- Purpose: closes the underside of a robot's base. It comes off when the cable plugs above it need service.
- Seat: a round recess, Ø189 and 7.5 mm deep, in the base's mounting face. The opening inside it is Ø164.
- Threads in the seat: six M4, evenly spaced on Ø176, the first 30° from the base's forward axis.
- Between seat and plate lies a rubber gasket, 1.6 mm thick when fitted.
- Nothing, screw heads included, may stand out of the recess, as the base is bolted down on a flat steel plate.
- Load: sealing air inside the base, 20 mbar at most.
- Indoor studio with splashes and dust.
- 60 a year.

Depth decides this part. The gasket takes 1.6 mm of the 7.5, and low M4 button heads take 2.2 mm, which leaves 3.7 mm for the plate. Sheet of 3.04 mm fits with about 0.66 mm to spare.

The air pushes on the Ø164 opening with 2,000 Pa × 0.0211 m² = 42 N, or 7 N a screw, so strength is no question. The sheet only has to press the gasket evenly.

A flat disc of S235, cut by laser, needs no tool and no further machining. Its diameter is 188 mm, 0.5 mm clear of the recess all round. The six Ø4.5 holes give the M4 screws room for small errors in both patterns. Powder coat protects the steel from damp.

CAD program (OpenSCAD, mm):

```openscad
// Bottom plate.

$fn = 360;

sheet = 3.04;
clear_m4 = 4.5;
eps = 0.01;

bottom_d = 188;
screw_pcd = 176;
screw_count = 6;

// Places children on a pitch circle; the first lies start pitches from +x.
module ring(pcd, count, start = 0.5) {
    for (k = [0 : count - 1])
        rotate([0, 0, 360 * (k + start) / count])
            translate([pcd / 2, 0, 0])
                children();
}

difference() {
    cylinder(d = bottom_d, h = sheet);

    // screws
    ring(screw_pcd, screw_count)
        translate([0, 0, -eps])
            cylinder(d = clear_m4, h = sheet + 2 * eps, $fn = 96);
}
```
